The 10 L tank of a spraying drone is a polyethylene shell with a 3 mm wall. It needs an opening that takes a bought screw cap and can be filled quickly from a can or hose.

On the tank there is a flat round seat, 60 mm across, with a 48 mm hole in its middle; take the seat as datum. The cap has a 60 × 3 mm internal thread, 14 mm deep, and seals with a flat gasket on the rim. It is 68 mm across and must screw down without touching the tank.

The joint to the tank has to be tight for good against crop chemicals, with no seal that ages. There is no pressure, only hand torque on the cap and the odd knock from a can. The yearly number is 300, so keep tooling away from it.

A permanent joint without a seal means welding, and polyethylene welds only to its own kind. So the neck is HDPE, spin-welded to the seat. At 300 a year I turn it from hollow bar and need no mould.

A spigot of 47.8 mm, as long as the wall is thick, centres it in the hole. Round it, a flat ring 6 mm wide meets the seat for the weld.

The neck stands 20 mm high. With the cap's thread 14 mm deep, its skirt ends 6 mm above the tank. The 60 × 3 mm thread fills the top 12 mm. Below it, a groove 5 mm wide and 56 mm in diameter lets the threading tool run out, and a 3 mm flange is left at the foot.

The bore is 43 mm, wide enough for a can's spout. It leaves a flat rim for the gasket and 6.5 mm of wall at the groove, stout enough for knocks.

CAD program (build123d, mm):

```python
"""Filler neck. Welded on the tank; thread 60 x 3 for the cap."""

from build123d import *

LEAD_IN = 0.5
TANK_WALL = 3
NECK_D = 60
NECK_HOLE = 48
NECK_BORE = 43
NECK_FLANGE = 3
NECK_RELIEF = 5
NECK_H = 20
NECK_ROOT = 2


def turned(*profile):
    """A piece revolved about z from (radius, z) points."""
    with BuildPart() as piece:
        with BuildSketch(Plane.XZ):
            Polygon(*profile, align=None)
        revolve(axis=Axis.Z)
    return piece.part


r, inside, spigot, root, thread_foot = NECK_D / 2, NECK_BORE / 2, NECK_HOLE / 2 - 0.1, NECK_D / 2 - NECK_ROOT, NECK_FLANGE + NECK_RELIEF

result = turned((inside, -TANK_WALL), (spigot - LEAD_IN, -TANK_WALL), (spigot, LEAD_IN - TANK_WALL), (spigot, 0), (r, 0), (r, NECK_FLANGE), (root, NECK_FLANGE), (root, thread_foot),
              (r, thread_foot), (r, NECK_H - NECK_ROOT), (root, NECK_H), (inside, NECK_H))
```
